A doctor turns an imaging probe inside the neck of a treatment head by gripping this ring and twisting it ±45°. Heights count from the ledge below it, z = 0; the next fixed sleeve begins at z = 78 mm. Both neighbours are 85 mm across, and the ring should continue their line. It runs on a fixed aluminium tube of 70 mm. At z = 68 that tube carries a soft O-ring, 2 mm thick, in a groove 66.8 mm across, which should hold the ring where it is left. The motion passes inward at z = 53 through an M4 cap screw, whose spacer, 7 mm across, ends at 35 mm radius. The screw's head, 7 mm across and 4 high, mustn't stand out. Turning takes about 1.4 N m. Wet gloves, disinfectant. We build 150 a year.

The ring slides on aluminium and is handled wet, so I choose acetal: it runs without oil and takes up little water. It is turned from tube to 85 mm outside and 70.3 inside. The 0.15 mm gap all round lets it turn freely and squeezes the O-ring from 2 to 1.75 mm, which gives the light drag that holds a setting. The 0.5 mm chamfer at the bore leads it over the O-ring.

It is 77.4 mm long, so 0.3 mm stays free at each end.

A round-ended window, 14 × 56 mm, is milled 2.5 mm deep into the outside; it gives the screw a flat seat and the fingers an edge. In it a counterbore of 7.6 × 1.5 mm brings the 4 mm screw head level with the outside. About 3.3 mm of wall stays under the head, ample for 1.4 N m / 0.037 m = 38 N.

The model, in build123d:

```python
"""Turn sleeve. Turns the probe by the pin in its window. Here the ledge below it is at z = -204: add 204 to get the brief's heights."""

import math
from types import SimpleNamespace as Sizes
from build123d import *

Y = Vector(0, 1, 0)
Z = Vector(0, 0, 1)
ADD = Mode.ADD
CUT = Mode.SUBTRACT
CLEARANCE = {2: 2.4, 2.5: 2.9, 3: 3.4, 4: 4.5, 5: 5.5, 6: 6.6, 8: 9, 10: 11, 16: 17.5}  # ISO 273, medium
EDGE = 0.5  # lead-in chamfer of turned edges


def point(place, p):
    return (place * Pos(Vector(p))).position


def direction(place, v):
    return point(place, v) - place.position


def outline(points, inset=0):
    """A face through (x, y) or (x, y, corner radius), counter-clockwise, moved in by inset."""
    spots, runs = [Vector(p[0], p[1]) for p in points], []
    for k, spot in enumerate(spots):
        a, b = (spot - spots[k - 1]).normalized(), (spots[(k + 1) % len(spots)] - spot).normalized()
        turn = math.atan2(a.cross(b).Z, a.dot(b))
        side, inward = math.copysign(1, turn), Z.cross(a + b).normalized()
        spot += inward * (inset / math.cos(turn / 2))
        r = max(points[k][2] - side * inset, 0) if len(points[k]) > 2 and points[k][2] else 0
        reach = r * math.tan(abs(turn) / 2)
        runs.append((spot - a * reach, spot + inward * (side * r * (1 / math.cos(turn / 2) - 1)), spot + b * reach, r))
    edges = []
    for before, (start, middle, end, r) in zip(runs[-1:] + runs, runs):
        edges += [Edge.make_line(before[2], start)] if (start - before[2]).length > 1e-6 else []
        edges += [Edge.make_three_point_arc(start, middle, end)] if r else []
    return Face(Wire(edges))


def oblong(x0, x1, y0, y1, r=0):
    return [(x0, y0, r), (x1, y0, r), (x1, y1, r), (x0, y1, r)]


def broken(profile, edge=EDGE):
    """A turned profile (r, z), counter-clockwise, with a chamfer on each square outside corner."""
    out = []
    for k, (r, z) in enumerate(profile):
        a, b = Vector(r, z) - Vector(*profile[k - 1]), Vector(*profile[(k + 1) % len(profile)]) - Vector(r, z)
        size = min(edge, round(min(a.length, b.length) * 0.4, 1))
        a, b = a.normalized(), b.normalized()
        sharp = r > 0 and size > 0 and a.cross(b).Z > 0.9
        out += [(r - a.X * size, z - a.Y * size), (r + b.X * size, z + b.Y * size)] if sharp else [(r, z)]
    return out


def sleeve(inner, outer, z0, z1):
    return [(inner, z0), (outer, z0), (outer, z1), (inner, z1)]


def turned(profile, edge=EDGE, mode=ADD, at=Location()):
    """Revolves a profile (r, z) about z."""
    revolve(at * (Plane.XZ * outline(broken(profile, edge) if edge else profile)), Axis(at.position, direction(at, Z)), mode=mode)


def slab(face, start, end, mode=ADD, plane=Plane.XY):
    """Extrudes a sketch between two heights over its plane."""
    extrude(plane.offset(start) * face, end - start, dir=plane.z_dir, mode=mode)


def hole(at, along, d, depth, **more):
    """A hole, d across to its depth. thread: tapped so deep; sink: countersunk to that diameter; recess: a counterbore (d, depth); blind: it ends in the drill's point."""
    return Sizes(**{"at": Vector(at), "along": Vector(along).normalized(), "d": d, "depth": depth, "thread": 0, "pitch": 0, "sink": 0, "recess": None, "blind": False, "reamed": False, **more})


def clear(at, along, m, depth, **more):
    return hole(at, along, CLEARANCE[m], depth, **more)


def drill(holes, lead=0.5):
    """Cuts the holes, each from a little above its mouth."""
    tools = []
    for h in holes:
        r, core = h.d / 2, (h.d - h.pitch) / 2
        mouth = [(h.recess[0] / 2, -lead), (h.recess[0] / 2, h.recess[1]), (r, h.recess[1])] if h.recess else [(h.sink / 2 + lead, -lead), (r, h.sink / 2 - r)] if h.sink else [(r, -lead)]
        floor = [(r, h.thread), (core, h.thread)] if h.thread and h.blind else []
        floor += [(core, h.depth), (0, h.depth + 0.6 * core)] if h.blind else [(r, h.depth), (0, h.depth)]
        tools.append(Solid.revolve(Plane.XZ * outline([(0, -lead), *mouth, *floor]), 360, Axis.Z).moved(Location(Plane(h.at, z_dir=h.along))))
    if tools:
        add(tools, mode=CUT)


NECK = Sizes(r=42.5, spine=35, bore=28, seat=28.5, top=-28, cap=-31, lit=-34, split=-126, collar=-204, shoulder=-219, low=-238, lip=-246, ring=-136, seal=-209, way=-229)
PIN_Z = -151
NECK_SLEEVE, TURN_SLEEVE = (sleeve(NECK.spine + 0.15, NECK.r, *span) for span in ((NECK.split, NECK.lit), (NECK.collar + 0.3, NECK.split - 0.3)))


def turn_pin_hole():
    return clear((0, 2.5 - NECK.r, PIN_Z), Y, 4, 7, recess=(7.6, 1.5))


def sleeve_window():
    return outline(oblong(-7, 7, -194, -138, 7))


with BuildPart() as part:
    turned(TURN_SLEEVE)
    slab(sleeve_window(), NECK.r - 2.5, NECK.r + 1, CUT, Plane.XZ)
    drill([turn_pin_hole()])

result = part.part
```
